In an outrunner motor for a spraying drone, the propeller is screwed to the rotating bell. The shaft centres the bell in its bearings and holds it down against the lift. Heights are from the motor's mounting face.

- Two bearings, 12 × 24 × 6 mm, at 3.5 to 9.5 and 20 to 26 mm, with a spacer between their inner rings.
- A DIN 471 circlip, 12 × 1, lies under the lower bearing.
- The bell's bore is 15 mm, from 30.5 to its top face at 41 mm. It is pressed on and lifts with up to 120 N.
- The propeller's hub, 5 mm thick, lies on that face and is centred by a 19 mm hole.
- Nothing may reach below the mounting face.
- Torque passes from bell to propeller without the shaft.
- Rain and crop chemicals; every gram flies.
- 1,800 a year.

Everything on the shaft must run true to one axis, so it is turned from stainless 303 bar in one chucking and parted off. Only the head is faced afterwards. 303 cuts well and needs no coating, just passivation.

The journal is 12.006 mm for a light press in both bearings. At 26 mm it steps up to 15.04 mm, which makes a shoulder for the upper bearing and a 0.04 mm press for the bell. The 18.94 mm head lies on the bell's top, so lift pulls on solid metal and not on the press fit. Standing 2 mm proud, it also centres the propeller.

A 7 mm bore, 36 mm deep, saves about 11 g. At the circlip's groove, 11.5 mm across, 120 N is still under 2 MPa. The lower end stops 0.6 mm above the mounting face.

The model, in CadQuery:

```python
"""Motor shaft."""

import cadquery as cq

PEDESTAL_TOP = 41
STATOR_Z = 8
STATOR_H = 18
SHAFT_D = 12
BEARING_Z = 3.5
JOURNAL = SHAFT_D + 0.006
SHAFT_END, SHAFT_SEAT, SHAFT_PRESS, SHAFT_HEAD, SHAFT_HEAD_H, SHAFT_BORE = 0.6, 15, 0.04, 19, 2, (7, 36)
CIRCLIP_GROOVE = 11.5
CIRCLIP_SLOT = 1.1
STATOR_TOP = STATOR_Z + STATOR_H


SHAFT_OUTSIDE = [(JOURNAL / 2 - 0.4, SHAFT_END), (JOURNAL / 2, SHAFT_END + 0.4), (JOURNAL / 2, STATOR_TOP), ((SHAFT_SEAT + SHAFT_PRESS) / 2 - 0.4, STATOR_TOP), ((SHAFT_SEAT + SHAFT_PRESS) / 2, STATOR_TOP + 1),
                 ((SHAFT_SEAT + SHAFT_PRESS) / 2, PEDESTAL_TOP), (SHAFT_HEAD / 2 - 0.03, PEDESTAL_TOP), (SHAFT_HEAD / 2 - 0.03, PEDESTAL_TOP + SHAFT_HEAD_H - 0.5), (SHAFT_HEAD / 2 - 0.53, PEDESTAL_TOP + SHAFT_HEAD_H)]

shaft = (
    cq.Workplane("XZ")
    .polyline([(0, SHAFT_END), *SHAFT_OUTSIDE, (0, PEDESTAL_TOP + SHAFT_HEAD_H)])
    .close()
    .revolve(360, (0, 0, 0), (0, 1, 0))
)

groove = (
    cq.Workplane("XY", origin=(0, 0, BEARING_Z - CIRCLIP_SLOT))
    .circle(SHAFT_D)
    .circle(CIRCLIP_GROOVE / 2)
    .extrude(CIRCLIP_SLOT)
)

bore_d, bore_depth = SHAFT_BORE
bore = cq.Workplane("XY", origin=(0, 0, SHAFT_END)).circle(bore_d / 2).extrude(bore_depth)

result = shaft.cut(groove).cut(bore)
```
